A walking model needs a shaft that takes the drive from a bevel gear to both legs. Positions are along its axis from the middle, right positive, in mm.

- Bearings: 9.9 to 12.1 on both sides; bores 4.9 right, 3.9 left.
- Gear: from −4.7 to −9.8; D bore 4.8, flat 1.9 from the axis. Its teeth push it left.
- Right leg: eye 10.0 in bore, from 12.45 to 14.85, to be carried 2.4 off the axis. A fixed pad outside it starts at 15.05.
- Left crank, a separate piece, half a turn from the right one: starts at −12.25; D bore 3.8, flat 1.3 from the axis and opposite its throw, 2.4 deep. Its 1.2 mm screw reaches 3 into the shaft's end.
- Another gear's nose ends 2.4 below the axis, in the middle. Its teeth push it down, by 0.1 more.

The shaft goes in from the right, through the leg's eye, before the left crank and the pad are fitted. Stall: 37.5 mN·m, 16 N at a leg. 34 rpm, dry, 50 a year.

Because it enters from the right, the shaft must get thinner toward the left: an eccentric of 9.7 mm, a shaft of 4.6 mm, then a journal of 3.6 mm. Each has 0.15 mm radial play in its bore. The eccentric is one with the shaft, 2.4 mm off the axis, and passes through the leg's eye.

It is printed in PLA standing on the eccentric, which keeps the journals round but puts the layers across the bend. At stall the left journal sees 16 × 2.65 / (π × 3.6³ / 32) = 9.3 MPa from the bend, and the left leg's torque adds a shear of 37.5 / (π × 3.6³ / 16) = 4.1 MPa. Together they make 9.3 / 2 + √((9.3 / 2)² + 4.1²) = 11 MPa, which printed layers can bear.

Flats carry the torque. One runs left from a shoulder 4.7 mm from the middle, for the gear. The other, 1.2 mm from the axis, is for the left crank. It is on the side to which the eccentric is offset, which sets the cranks half a turn apart. The end is drilled 0.95 mm for the crank's screw, which only holds that piece on.

The part in OpenSCAD (millimetres):

```openscad
/* Crankshaft. Along z, from the left end at -z to the right eccentric; the origin is the middle, which is the bevel gears' apex.
The wheel is the gear on this shaft, and the cam is the left crank. */

$fn = 96;
eps = 0.01;

RUN = 0.15;  // play a side in the bearings, eyes and slots of the linkage
SLIDE = 0.2;  // play a side of a leg in its guide
PUSH = 0.1;  // play a side of what is pushed together; printed bores close up by most of it
ROOM = 0.2;  // between pieces that only stand side by side
LEAD = 0.3;  // lead-in chamfers
DRILL_POINT = 118;
TAPPER_HEAD_H = 0.8;
TAPPER_L = 4;
PILOT_D = 0.95;
TIP_ROOM = 0.6;
THROW = 2.4;  // eccentricity
POST_IN = 9.9;
POST_OUT = 12.1;
TEETH = 10;
MODULE = 1.25;
DEDENDUM = 1;
FACE_W = 3;
SHAFT_D = 4.6;
// left end, its flat from the axis, and its depth in the cam
JOURNAL_D = 3.6;
KEY_FLAT = 1.2;
KEY_L = 2.4;
ECCENTRIC_D = 9.7;
CAP_T = 1.4;
LEG_Y = 13.65;
LEG_T = 2.4;

LEG_OUT = LEG_Y + LEG_T / 2;
ECCENTRIC_IN = POST_OUT + RUN;
ECCENTRIC_OUT = LEG_OUT + SLIDE;
ECCENTRIC_T = ECCENTRIC_OUT - ECCENTRIC_IN;
PITCH_R = MODULE * TEETH / 2;
CONE = PITCH_R / cos(45);
TOE = 1 - FACE_W / CONE;
TOE_DEPTH = TOE * (PITCH_R + DEDENDUM * MODULE * sin(45));  // a gear's front face from the apex
CAM_WEB = ECCENTRIC_T + CAP_T - KEY_L - TAPPER_HEAD_H;
SHAFT_PILOT_L = TAPPER_L + TIP_ROOM - CAM_WEB;
SHAFT_END = POST_IN - ROOM;
JOURNAL_END = ECCENTRIC_IN + KEY_L;

// What a twist drill takes out, down from z = 0.
module drilled(diameter, depth) {
    point = diameter / 2 / tan(DRILL_POINT / 2);
    rotate_extrude()
        polygon([[0, eps], [0, -depth - point], [diameter / 2, -depth], [diameter / 2, eps]]);
}

// A cylinder up from z = 0, chamfered at the foot and, if asked, at the head.
module rod(diameter, length, foot, head = 0) {
    hull() {
        cylinder(d = diameter - 2 * foot, h = length);
        translate([0, 0, foot])
            cylinder(d = diameter, h = length - foot - head);
    }
}

// Beside the key's flat, with the lead-in at its end.
module key_cut() {
    rotate([90, 0, 0])
        linear_extrude(SHAFT_D, center = true)
            polygon([
                [KEY_FLAT, PUSH - ECCENTRIC_IN],
                [KEY_FLAT, LEAD - JOURNAL_END],
                [KEY_FLAT - LEAD - eps, -JOURNAL_END - eps],
                [SHAFT_D, -JOURNAL_END - eps],
                [SHAFT_D, PUSH - ECCENTRIC_IN]
            ]);
}

translate([THROW, 0, ECCENTRIC_IN])
    rod(ECCENTRIC_D, LEG_OUT - ECCENTRIC_IN, LEAD / 3, LEAD / 3);

difference() {
    translate([0, 0, -SHAFT_END])
        rod(SHAFT_D, ECCENTRIC_IN + SHAFT_END + eps, LEAD);
    // for the wheel
    translate([JOURNAL_D / 2, -SHAFT_D / 2, -TOE_DEPTH - ECCENTRIC_OUT])
        cube([SHAFT_D, SHAFT_D, ECCENTRIC_OUT]);
}

difference() {
    translate([0, 0, -JOURNAL_END])
        rod(JOURNAL_D, JOURNAL_END, LEAD);
    // for the cam
    key_cut();
    // for the cam's screw
    translate([0, 0, -JOURNAL_END])
        rotate([180, 0, 0])
            drilled(PILOT_D, SHAFT_PILOT_L);
}
```
